Two gas springs hold up the hinged hood of a benchtop analyser. This part carries their lower ends from the fixed roof, and backs the roof where the hinges are screwed on.

- Datum, mm: x=0 middle, y=0 instrument front, z=0 bench.
- Roof: 1.5 mm steel, underside z=423.5, front edge y=101. M5 screws pass up through this part into the hinges at x=±147 and ±175, y=116.
- Each spring ends on an M6 ball stud along x, at y=112, z=261.2, seated at x=±212 with its ball 9 further in. A 7 mm locknut goes outside.
- Each spring pushes 30 N x 1.25 = 38 N when pressed in, almost straight down.
- Room: cover sides x=±223.5; brackets on the hood reach back to y=108 from z=379 to 394, then taper to y=97 from z=412 up; a moving motor stays behind y=162; a switch ends at z=239.
- Dry, 15 to 30 °C.
- 150 a year.

One piece does both jobs: a strip under the roof, with an ear bent down at each end for a spring. It is 3 mm steel DC01, laser cut, bent and zinc plated.

The worst section is at the outer hinge screws, 28 mm from the ball. There 38 N x 28 mm = 1,060 N mm acts on a strip 37 mm wide, less its 5.5 mm hole: 1,060 / (31.5 x 3² / 6) = 22 MPa, which is low for this steel.

The ears' outer faces are at x=±215. That leaves 8.5 mm to the cover, so the 7 mm locknut has only 1.5 mm to spare. The nut sits 162 mm below the roof, where a bend that is 1° out moves it 162 x tan 1° = 2.8 mm, into the cover. An ordinary bending tolerance is therefore not enough: before the part is made, its drawing must ask for 213 to 215 mm from the middle of the row of hinge holes to each ear's outer face, measured at the stud hole.

Each ear hangs down to z=251, 12 mm above the switch. Its upper part starts at y=116, 8 mm behind the hood's bracket. Lower down it slants forward to bring the 6.5 mm stud hole to y=112, with the ear's front edge 10 mm ahead of the hole's centre.

CAD program (OpenSCAD, mm):

```openscad
// Roof bar.

$fn = 96;

TOP_Z = 425;
SKIN = 1.5;  // steel covers
PLATE = 3;  // this part's steel sheet
CEILING_Z = TOP_Z - SKIN;
HINGE_X = 161;
HINGE_Y = 100;
BARREL = 16;
HINGE_Z = TOP_Z + BARREL / 2;
STAY_L = 185;
STAY_X = 215;
STAY_TOP = [-1, -45];  // from the hinge
STAY_BACK = 12;
STAY_B = [HINGE_Y + STAY_BACK, HINGE_Z - STAY_TOP[0] - sqrt(pow(STAY_L - 3, 2) - pow(STAY_BACK - STAY_TOP[1], 2))];
SIDES = [-1, 1];

outer = 2 * PLATE;  // outside radius of the bends
eps = 0.1;

y = STAY_B[0];
z = STAY_B[1];
y0 = HINGE_Y + 16;
y1 = HINGE_Y + 40;
bar_y0 = HINGE_Y + 3;
ear = [[y0, CEILING_Z], [y1, CEILING_Z], [y1, z + 90], [y + 10, z - 10], [y - 10, z - 10], [y - 10, z + 10], [y0, z + 90]];

// Bent sheet seen along y; it closes below the ears.
module section() {
    low = z - 40;
    difference() {
        offset(r = outer) offset(delta = -outer)
            translate([-STAY_X, low]) square([2 * STAY_X, CEILING_Z - low]);
        offset(r = outer - PLATE) offset(delta = -outer)
            translate([-STAY_X, low]) square([2 * STAY_X, CEILING_Z - low]);
    }
}

// Both ears, with their bends and the strip of the bar between them.
module ears() {
    intersection() {
        translate([0, y1 + 1, 0]) rotate([90, 0, 0])
            linear_extrude(y1 - y + 12) section();
        rotate([90, 0, 90])
            linear_extrude(2 * STAY_X + 2, center = true) polygon(ear);
    }
}

// The flat of the bar, notched at the ends to relieve the bends.
module flat() {
    translate([0, 0, CEILING_Z - PLATE]) linear_extrude(PLATE) union() {
        translate([-STAY_X + outer, bar_y0])
            square([2 * (STAY_X - outer), y1 - bar_y0]);
        translate([-STAY_X, bar_y0])
            square([2 * STAY_X, y0 - outer - bar_y0]);
    }
}

// A backing bar under the hinges, with an ear at each end for a gas spring's ball stud.
module stay_bar() {
    difference() {
        union() {
            flat();
            ears();
        }
        // hinge screws
        for (s = SIDES, x = [-14, 14])
            translate([s * HINGE_X + x, HINGE_Y + 16, CEILING_Z - PLATE - eps])
                cylinder(d = 5.5, h = PLATE + 2 * eps);
        // ball studs
        for (s = SIDES)
            translate([s * (STAY_X - PLATE / 2), y, z]) rotate([0, 90, 0])
                cylinder(d = 6.5, h = PLATE + 2 * eps, center = true);
    }
}

stay_bar();
```
